This half shell closes the case of a 40 A, 230/400 V circuit breaker, keeps its loose parts in place and stands hot arc gas; 2,000,000 are needed a year. Measure x rearwards and y lengthwise from the centre of the rail's front face, and z from the base's outer side: the joint is at z = 9 and the outside at 18. The base's profile, to be matched, reaches y ±45 at the terminals and y ±22.5 at the front, x = −64, with a 35.4 rail recess. Rivets of 2 mm pass at (−60.5, 19), (−40.3, ±27.9) and (−5.2, ±35), the last four close to live terminals. Loose 2 mm pins at (−43.5, 11.5) and (−38, −20.3) end at z = 16; round the pins, their levers end at z = 14 and 11.5. The toggle's 4 mm axle at (−60, −12.5) ends at z = 11.5. Terminal cages, 8 wide in y, lie at y ±35.5, x −27.2 to −9, up to z = 14.5.

Arc gas and hot terminals rule out a plastic that melts, so the cover is hot-pressed melamine. The side wall is 1.5 thick, 1.2 over one braid, and most faces along the pull have 0.5° of draft.

Most of the loose parts are kept in place by ribs and bosses that stop 0.2 short of them. The boss over the main pin ends at z = 14.2 and the other at 11.7. Their 2.1 bores have a coned mouth, so the pins find them as the cover comes down. A 4.3 stub ends 0.2 from the toggle's axle and gives the toggle a second bearing.

The four rivets near the terminals are the insulation problem: a flat joint would lead straight from live metal to brass. Sleeves 4.5 across and 3 long therefore carry them over the joint into the base, and their heads sit in 3.5 deep recesses.

The part in CadQuery (millimetres):

```python
"""Cover."""

from math import atan2, cos, degrees, radians, sin, tan
import cadquery as cq

WIDTH, END, NOSE = 18, 45, 22.5
FRONT, SHOULDER, REAR = -64, -44, 5.5
WALL, RIB, DRAFT, PLAY = 1.5, 1.4, 0.5, 0.2
MID = WIDTH / 2
SEAT, HOOK, LIP_SLOT = 17.7, 16.1, 1.3  # rail EN 60715 TH35
BACK, NEAR_WALL, TRACK_Z, TRACK_X, TRACK_END = -2.55, -42.6, 3.1, 3.8, -41.5
TONGUES = [((BACK + 0.02, -1.25, -24, 22), 13), ((-55, -46, 0.1 - NOSE, WALL - NOSE - 0.1), 10)]  # overlap the cover
NOSE_RIVET, RIVETS = (-60.5, 19), [(-40.3, 27.9), (-40.3, -27.9), (-5.2, 35), (-5.2, -35)]
RIVET_D = 2
RIVET_HEAD = (3.2, 0.3)
RIVET_SINK, RIVET_BOSS, SLEEVE_D, SLEEVE_L = 3.5, 6.8, 4.5, 3  # the rivets by the terminals are sunk, and sleeved across the joint
PARTITION, VENTS, VENT_W = -26.1, (-40.2, -36.8, -33.4), 2  # the wall between arc gas and near terminal; the outlets in the rear face
WINDOW = (3.4, 6.9)
WINDOW_H = 6
PIN_D = 2
PIN_L = 14
PIN_Z = 2
LEAD_IN = 0.6
PIN_SEAT = PIN_D + 0.1
BOSS_D = 4.8
PEG_D = 2
AXLE_TOP = 11.5


def polar(radius, angle):
    return cq.Vector(radius * cos(radians(angle)), radius * sin(radians(angle)))


def bearing(vector):
    return degrees(atan2(vector.y, vector.x))


TOGGLE, PIVOT, SIGNAL, FLAG = cq.Vector(-60, -12.5), cq.Vector(-43.5, 11.5), cq.Vector(-59, 12.3), cq.Vector(-51.5, 0.8)
SWING = 96
DRUM_ROOM = 13.2
NECK = 2.6
AXLE_D = 4
LEVER_OFF = 180 + SWING / 2
CRANK = polar(4.7, 149)
PAWL = cq.Vector(-9.3, 0)
PAWL_EYE = polar(3.5, -69)
SPRING_EYE, SPRING_FOOT = cq.Vector(-3.7, -4.3), cq.Vector(-50.4, -9.5)
BLADE = (8.1, 9.4)
BLADE_TOP = 13.5
LATCH_Z = (12, 14)
DRUM_Z = (5, 14)
LINK_D = 1.6
LINK = PIVOT + PAWL + PAWL_EYE - TOGGLE - CRANK
COIL = cq.Vector(-37.75, -14.5, MID)
COIL_R = 5.25
TAIL_Z = 6
TAIL_RUN = 9
TAIL_L = 16
TAIL_ANGLE = 45
TAIL = cq.Location(cq.Vector(COIL.x + COIL_R, COIL.y - TAIL_RUN, 0), cq.Vector(0, 0, 1), TAIL_ANGLE - 90)
TAIL_WAY = 5.6
ARMATURE = cq.Vector(-38, -20.3)
ARMATURE_T = 5
STRIP_T = 1
STRIP_W = 6
STRIP_Z = MID - STRIP_W / 2
RUNNER_PATH = [(-3.1, -23), (-3.1, 3.5, 3), (-13, 16, 3), (-23.5, 16, 1.2), (-23.5, 20, 1.2), (-13, 22.7, 3), (-5, 23.4, 1.2), (-5, 29.5)]
ADJUSTER_Y = 27.2
ADJUSTER_D = 3
NUT_X = -1.8
NUT_T = 2.4
SEAL_D = ADJUSTER_D + 2 * PLAY
PLATE_L = 22
PLATE_H = 11
STACK = cq.Vector(-16.4, -12, MID)
COMB_Y, COMB_Z = STACK.y - (PLATE_L + RIB + PLAY) / 2, 4.4
TERMINAL_Y, CAGE_X, CAGE_L, CAGE_H, CAGE_W, CAGE_T = 35.5, -26, 17, 11, 8, 2
CAGE_LIP = (1.2, 0.6)  # staked over the nut
BAY, MOUTH, SILL = (31.3, 41.1), (-18, -11), MID - CAGE_H / 2 + CAGE_T  # the IP2X finger enters the 7 x 7 mouth by 2.3
REBATE_X, REBATE_Y = (SHOULDER + WALL, MOUTH[0] - WALL), 43  # the cover overlaps the far end wall
SADDLE_X = -40.9
DRIVER_D = 6.2
BRAID_RECESS = 0.3
RELEASE = 2
GRIP = (-43, -24)
STRAP_T, STRAP_R, STRAP_GAP = 0.7, 9, 8
GUIDE_X, GUIDE_Y, GRIP_GUIDE = 1.5, (-30, -19.2), -43.6  # tongues of catch and grip, which run in grooves of both shells
OPENING_SPRING = (0.7, 4.2)
OPENING = PIVOT + SPRING_EYE - SPRING_FOOT
CRADLE = cq.Location(SPRING_FOOT + OPENING.normalized() * ((PIN_D + OPENING_SPRING[0]) / 2),
                     cq.Vector(0, 0, 1), bearing(OPENING))  # of the pin that it hooks on


def heading(start, end):
    return cq.Vector(end[0] - start[0], end[1] - start[1]).normalized()


def trios(points):
    """Each corner of a closed path between its neighbours."""
    return zip(points[-1:] + points[:-1], points, points[1:] + points[:1])


def shift(before, corner, after, distance):
    """A corner (x, y, radius) of a path that is moved to its left."""
    u, v = heading(before, corner), heading(corner, after)
    reach = distance / (1 + u.dot(v))
    radius = sum(corner[2:])
    if radius:
        radius -= distance if u.cross(v).z > 0 else -distance
    return corner[0] - (u.y + v.y) * reach, corner[1] + (u.x + v.x) * reach, radius


def outline(*points):
    """A face through these corners; a third number is the corner's radius.

    A face is a function that gives its wire, moved inwards by an inset.
    """
    if sum(a[0] * b[1] - b[0] * a[1] for a, b in zip(points, points[1:] + points[:1])) < 0:
        points = points[::-1]

    def wire(inset):
        corners = [shift(before, corner, after, inset) for before, corner, after in trios(points)]
        bends = []
        for before, corner, after in trios(corners):
            u, v = heading(before, corner), heading(corner, after)
            run = corner[2] * tan(u.getAngle(v) / 2)
            middle = cq.Vector(corner[0], corner[1])
            bends.append((middle - u * run, u, middle + v * run, corner[2]))
        edges = []
        for last, (start, u, end, radius) in zip(bends[-1:] + bends[:-1], bends):
            edges.append(cq.Edge.makeLine(last[2], start))
            if radius:
                edges.append(cq.Edge.makeTangentArc(start, u, end))
        return cq.Wire.assembleEdges(edges)

    return wire


def band(path, width):
    """A face of even width along a path with one bend."""
    start, corner, end = path
    before = tuple(2 * a - b for a, b in zip(start, corner))
    after = tuple(2 * a - b for a, b in zip(end, corner))
    left, right = [[shift(before, start, corner, d), shift(start, corner, end, d), shift(corner, end, after, d)]
                   for d in (width / 2, -width / 2)]
    return outline(*left, *right[::-1])


def pad(x0, x1, y0, y1):
    return outline((x0, y0), (x1, y0), (x1, y1), (x0, y1))


def bar(start, end, width):
    """A slot from centre to centre."""
    start, end = cq.Vector(start), cq.Vector(end)
    along = (end - start).normalized()
    across = cq.Vector(-along.y, along.x)

    def wire(inset):
        r = width / 2 - inset
        a, b, c, d = start - across * r, end - across * r, end + across * r, start + across * r
        return cq.Wire.assembleEdges([
            cq.Edge.makeLine(a, b),
            cq.Edge.makeThreePointArc(b, end + along * r, c),
            cq.Edge.makeLine(c, d),
            cq.Edge.makeThreePointArc(d, start - along * r, a),
        ])

    return wire


def prism(face, root, tip, taper=DRAFT):
    """A face extruded from one height to another, narrowing by the draft."""
    inset = abs(tip - root) * tan(radians(taper))
    levels = sorted([(root, 0), (tip, inset)])
    return cq.Solid.makeLoft([face(d).translate(cq.Vector(0, 0, z)) for z, d in levels], True)


def post(centre, diameter, root, tip, taper=DRAFT):
    """A disc extruded from one height to another, narrowing by the draft."""
    radius = diameter / 2
    (low, r0), (high, r1) = sorted([(root, radius), (tip, radius - abs(tip - root) * tan(radians(taper)))])
    return cq.Solid.makeCone(r0, r1, high - low, cq.Vector(centre) + cq.Vector(0, 0, low), cq.Vector(0, 0, 1))


def cone(centre, diameter, root, tip):
    """A lead-in of 45 degrees."""
    return post(centre, diameter, root, tip, 45)


def sector(centre, inner, outer, start, end, root, tip):
    """A piece of a ring, narrowing by the draft."""
    wedge = outline(*[p.toTuple() for p in (centre, centre + polar(2 * outer, start), centre + polar(2 * outer, end))])
    ring = post(centre, 2 * outer, root, tip).cut(post(centre, 2 * inner, root, tip, -DRAFT))
    return ring.intersect(prism(wedge, root, tip))


def shell():
    """What base and cover share, with the outer face on z = 0. A pocket is a face and its floor, a rib a face and its top."""
    plan = outline((SHOULDER, -END), (3, -END, 1), (REAR, -41.2), (REAR, -29), (3, -26), (3, -SEAT), (0, -SEAT), (0, SEAT),
                   (LIP_SLOT, SEAT), (LIP_SLOT, HOOK), (REAR, HOOK, 1), (REAR, 29), (3, END, 1), (SHOULDER, END, 1), (SHOULDER, NOSE),
                   (FRONT, NOSE, 1), (FRONT, 0.3 - NOSE, 3), (-57, 0.3 - NOSE), (-56.5, -NOSE), (SHOULDER, -NOSE))
    front, shoulder, nose, bay = FRONT + WALL, SHOULDER + WALL, NOSE - WALL, BAY[0] - RIB
    boss_x, boss_y, behind = RIVETS[0][0] + RIVET_BOSS / 2 + PLAY, RIVETS[0][1] - RIVET_BOSS / 2, PARTITION - RIB
    chamber = outline((front, -nose, 1.5), (shoulder, -nose), (shoulder, -boss_y), (boss_x, -boss_y), (boss_x, -bay), (-30, -bay),
                      (-26.2, PARTITION), (BACK, PARTITION), (BACK, 22.5), (NUT_X - RIB, 23.5), (NUT_X - RIB, bay), (boss_x, bay),
                      (boss_x, boss_y, 3), (shoulder, boss_y), (shoulder, nose), (-57.8, nose, 1), (-57.8, 16.3, 2.7), (front, 16.3, 1))
    apex = TOGGLE + cq.Vector(NECK / 2 / polar(1, SWING / 2).y, 0)
    lever_gap = outline(*[p.toTuple() for p in (apex, apex + polar(16, LEVER_OFF - SWING), apex + polar(16, LEVER_OFF))])
    step, bed, cage_end = GRIP[1] + PLAY, STRAP_T + 0.1 - END, CAGE_X + CAGE_L + PLAY
    track = outline((-46, NEAR_WALL), (-46, -47), (-3.2, -47), (-3.2, -43.7), (-1, -43.7), (0.9, TRACK_END), (TRACK_X, TRACK_END),
                    (TRACK_X, -30), (7, -30), (7, -17), (0, -17), (0, bed, STRAP_R), (step, bed), (step, NEAR_WALL))
    duct = outline((-7, -25), (-7, -30), (-1.65, -32.7, 3), (-1.65, -36.5), (1, -39), (1, behind), (BACK - PLAY, behind), (BACK - PLAY, -25))
    pockets = [(chamber, WALL), (track, TRACK_Z),
               (pad(0, GUIDE_X + PLAY, GUIDE_Y[0] - RELEASE, GUIDE_Y[1]), WALL),  # guides the rail catch and stops it both ways
               (pad(shoulder, step, GRIP_GUIDE - PLAY, NEAR_WALL), WALL),  # holds the grip against the case
               (lever_gap, DRUM_Z[0] - PLAY),  # its flanks are the toggle's stops
               (pad(FRONT - 1, front + 1, *WINDOW), MID - WINDOW_H / 2),
               (pad(0.3, REAR - RIB, SEAT + RIB, 23.1), WALL),  # core in the rail hook
               (outline((0.5, 31.5, 1), (3.6, 31.5, 1), (1.7, END - WALL), (BACK, END - WALL), (BACK, 39), (0.5, 36)), WALL),
               (duct, MID - STRAP_GAP / 2),  # arc gas passes the near rivet and leaves between the straps, away from the terminal
               *[(pad(3, 7, y, y + VENT_W), 6.5) for y in VENTS],
               (outline((-29, -31.9), (-24.6, behind), (cage_end - PLAY, behind), (cage_end - PLAY, -31.9)), 5),  # for the conductor's end
               (pad(NUT_X - 0.1, NUT_X + NUT_T + 0.03, ADJUSTER_Y - 2.85, ADJUSTER_Y + 2.85), 5.7)]
    ribs = [(outline((-32.3, 4.2), (-32.3, -1.2), (-30.2, -1.2), (-30.2, 1), (-27.5, 2.5), (-27.5, 4.2)), MID),
            (pad(-5.5, -2, COMB_Y - RIB / 2, COMB_Y + RIB / 2), MID),
            *[(bar((-28.5, y), (-4, y), RIB), COMB_Z) for y in (COMB_Y, 2 * STACK.y - COMB_Y)]]
    for side in (1, -1):  # terminal bays
        inner, outer, lip = side * BAY[0], side * BAY[1], side * (TERMINAL_Y + CAGE_W / 2 + PLAY)
        cage_stop = CAGE_X - CAGE_LIP[0] - 0.1
        pockets += [(pad(SADDLE_X - 0.05, cage_end, inner, outer), WALL), (pad(*MOUTH, lip, side * (END + 1)), SILL)]
        ribs += [(pad(CAGE_X, -21, lip, outer + side), SILL), (pad(-14, -8, lip, outer + side), SILL),
                 (pad(cage_stop - RIB, cage_stop, side * 34, outer + side), 4.8)]
    pockets.append((pad(-25, -12, bay - 1, BAY[0] + 1), SILL))

    body = prism(plan, WALL, MID).fuse(
        prism(plan, WALL, 0), *[post(TOGGLE, DRUM_ROOM + 2 * RIB, WALL, end) for end in (MID, 0)])
    body = body.cut(post(TOGGLE, DRUM_ROOM, MID, WALL), *[prism(face, MID, floor) for face, floor in pockets])
    body = body.fuse(*[prism(face, WALL, top) for face, top in ribs])
    holes = []
    for rivet, sink in [(NOSE_RIVET, WALL)] + [(rivet, RIVET_SINK) for rivet in RIVETS]:
        holes += [post(rivet, RIVET_D + PLAY, MID, 0), post(rivet, RIVET_HEAD[0] + 0.3, 0, sink)]
    drivers = (
        cq.Workplane("YZ", origin=(SHOULDER, 0, 0))
        .pushPoints([(TERMINAL_Y, MID), (-TERMINAL_Y, MID)])
        .circle((DRIVER_D + PLAY) / 2)  # screwdriver holes
        .extrude(SADDLE_X - SHOULDER)
    )
    adjuster = cq.Workplane("YZ", origin=(REAR, 0, 0)).center(ADJUSTER_Y, MID).circle(SEAL_D / 2).extrude(-10)
    return body.cut(*holes, drivers.val(), adjuster.val()).clean()


def seats(play):
    """The ribs on which the strips, the stack and the cages lie; those of the cover stay short by the play."""
    strip, rim, deep = STRIP_Z - play, STRIP_Z + 1.2, MID - PLATE_H / 2 - play
    lips = band([(-8, 9.7), RUNNER_PATH[2], (-21.5, 16)], 3 * RIB)  # they pinch the runner, which carries the bimetal
    groove = band([RUNNER_PATH[1][:2], RUNNER_PATH[2], RUNNER_PATH[3][:2]], STRIP_T + 0.06)
    ribs = [(pad(-29.8, -28.5, -23, -3), strip), (pad(-34, -26, 4.1, 5.5), strip),
            (pad(-4.3, -2, -23.5, 3), strip), (bar((-4, 4.6), (-8.5, 10.3), RIB), strip),
            *[(bar((-29, STACK.y + y), (-4, STACK.y + y), RIB), deep) for y in (-8, 8)],
            *[(pad(x, x + RIB, side * (BAY[0] - 1), side * (BAY[1] + 1)), deep) for x in (-23, -14) for side in (1, -1)]]
    return [prism(face, WALL, top) for face, top in ribs] + [prism(lips, WALL, rim).cut(prism(groove, rim, strip))]


ceiling, keep = WIDTH - WALL, LATCH_Z[1] + PLAY
bosses = [(PIVOT, keep), (ARMATURE, MID + ARMATURE_T / 2 + PLAY)]
keepers = [*[post(centre, BOSS_D, ceiling, low) for centre, low in bosses], post(SIGNAL, BOSS_D, ceiling, keep),
           post(TOGGLE + polar(4.6, 320), PEG_D, ceiling, keep),
           post(TOGGLE, AXLE_D + 0.3, ceiling, AXLE_TOP + PLAY),  # the toggle's second bearing
           sector(FLAG, BLADE[0] - 0.8, BLADE[1] + 0.6, 135, 185, ceiling, BLADE_TOP + PLAY),
           prism(bar((0, -1.2), (0, 2.5), RIB), ceiling, MID + PIN_D + 0.5).moved(CRADLE)]
ways = [prism(pad(4, TAIL_L + 1, -TAIL_WAY / 2, TAIL_WAY / 2), MID, MID + TAIL_Z + 0.8).moved(TAIL),  # for the coil's tail and the braid
        prism(band([(-9.2, 27), (-9.6, 33, 5), (-16, 35)], 5.4), MID, ceiling + BRAID_RECESS),
        prism(bar(TOGGLE + CRANK, TOGGLE + CRANK + LINK * (1 / 3), LINK_D + 4 * PLAY), MID, ceiling)]  # for the link, switched off

part = shell().fuse(*seats(PLAY)).mirror("XY", (0, 0, MID))
part = part.cut(*ways)
part = part.fuse(
    prism(pad(REBATE_X[0] + 0.1, REBATE_X[1] - 0.1, REBATE_Y + 0.1, END - 0.1), MID, SILL + PLAY),
    *[post(rivet, SLEEVE_D, MID, MID - SLEEVE_L).cut(post(rivet, RIVET_D + PLAY, MID, MID - SLEEVE_L, -DRAFT)) for rivet in RIVETS],
)
part = part.cut(*[prism(pad(x0 - 0.3, x1 + 0.05, y0 - 0.3, y1 + 0.3), MID, top + PLAY) for (x0, x1, y0, y1), top in TONGUES])
part = part.fuse(*keepers)
for centre, low in bosses:
    part = part.cut(
        cq.Solid.makeCylinder(PIN_SEAT / 2, PIN_Z + PIN_L + PLAY - low, centre + cq.Vector(0, 0, low), cq.Vector(0, 0, 1)),
        cone(centre, PIN_SEAT + 2 * LEAD_IN, low, low + LEAD_IN + PLAY),
    )

result = cq.Workplane(obj=part.clean())
```
